Please design the joint between a stepper motor's shaft and a long cross shaft in a laser engraver. Both shafts are 4.98 mm in diameter and in line, with a 1 mm gap between their ends. The middle of that gap is the datum.

The motor shaft has a flat 2 mm from its axis, right up to its end. The cross shaft is round here. At assembly the fitter squares the machine by turning one shaft against the other, then locks them at whatever angle results. It must be possible to free either shaft without disturbing the other.

Torque reaches 0.3 Nm when the motor stalls, in both directions, and no backlash is allowed. A pulley's face lies 11 mm from the datum on the motor's side, and a fixed rail passes 12 mm below the axis. 20,000 a year.

Locking at any angle without backlash calls for a friction clamp. A set screw would mark the round shaft and then pull back to its old mark.

The body is aluminium 6061, 16 mm in diameter and 18 mm long, turned from bar with the 5 mm bore reamed in the same chucking. That leaves 2 mm to the pulley and gives each shaft 8.5 mm of grip.

A 0.6 mm slit opens one wall along the whole length. A second slit runs halfway round the middle, so each end closes on its own shaft. One M2.5 cap screw per end, 4.5 mm from the middle, crosses the slit 5 mm off the axis. That leaves about 1 mm of wall between its hole and the bore.

The screw must first bend the body until the bore grips. The reamed bore is 0.02 to 0.03 mm wider than the shaft, and each end, a split ring 5.5 mm thick, closes there by only about 0.06 mm per 1,000 N in its screw. That takes up to 500 N, so each screw is tightened to 1,000 N, with 0.2 x 1,000 x 2.5 mm = 0.5 Nm on the key.

The screw sits about twice as far from the hinge side as the shaft does, so the 500 N that remain press the shaft with about 1,000 N. Friction of 0.15 then holds 0.15 x 1,000 x 5 mm = 0.75 Nm, against 0.3 Nm.

The model, in OpenSCAD:

```openscad
// Coupler. Slit along one wall and halfway across its middle, so that each end clamps its own shaft.

$fn = 96;

SHAFT_D = 5;
COUPLER_D = 16;
COUPLER_L = 18;
COUPLER_EDGE = 0.4;
SLIT_W = 0.6;
SLIT_TURN = -40;

// the coupler's clamp screws
JAW_SCREW = 2.5;
JAW_HOLE = 2.9;
JAW_ROOM = 5;
JAW_AT = 5;
JAW_SEAT = 2.5;
JAW_ZS = [-4.5, 4.5];

eps = 0.01;

// The drilled holes of both clamp screws, towards -Y for a positive depth.
module bore(d, start, depth) {
    for (z = JAW_ZS)
        translate([JAW_AT, start, z])
            rotate([depth > 0 ? 90 : -90, 0, 0])
                cylinder(h = abs(depth), d = d);
}

module body() {
    r = COUPLER_D / 2;
    h = COUPLER_L / 2;
    rotate_extrude()
        polygon([
            [0, -h],
            [r - COUPLER_EDGE, -h],
            [r, -h + COUPLER_EDGE],
            [r, h - COUPLER_EDGE],
            [r - COUPLER_EDGE, h],
            [0, h]
        ]);
}

module wall_slit() {
    translate([0, -SLIT_W / 2, -COUPLER_L / 2 - eps])
        cube([COUPLER_D, SLIT_W, COUPLER_L + 2 * eps]);
}

module cross_slit() {
    rotate([0, 0, SLIT_TURN])
        translate([0, -COUPLER_D, -SLIT_W / 2])
            cube([COUPLER_D, 2 * COUPLER_D, SLIT_W]);
}

difference() {
    body();
    cylinder(h = COUPLER_L + 2 * eps, d = SHAFT_D, center = true);

    bore(JAW_SCREW, 0, -COUPLER_D / 2);
    bore(JAW_HOLE, 0, COUPLER_D / 2);
    bore(JAW_ROOM, -JAW_SEAT, COUPLER_D / 2);

    wall_slit();
    cross_slit();
}
```
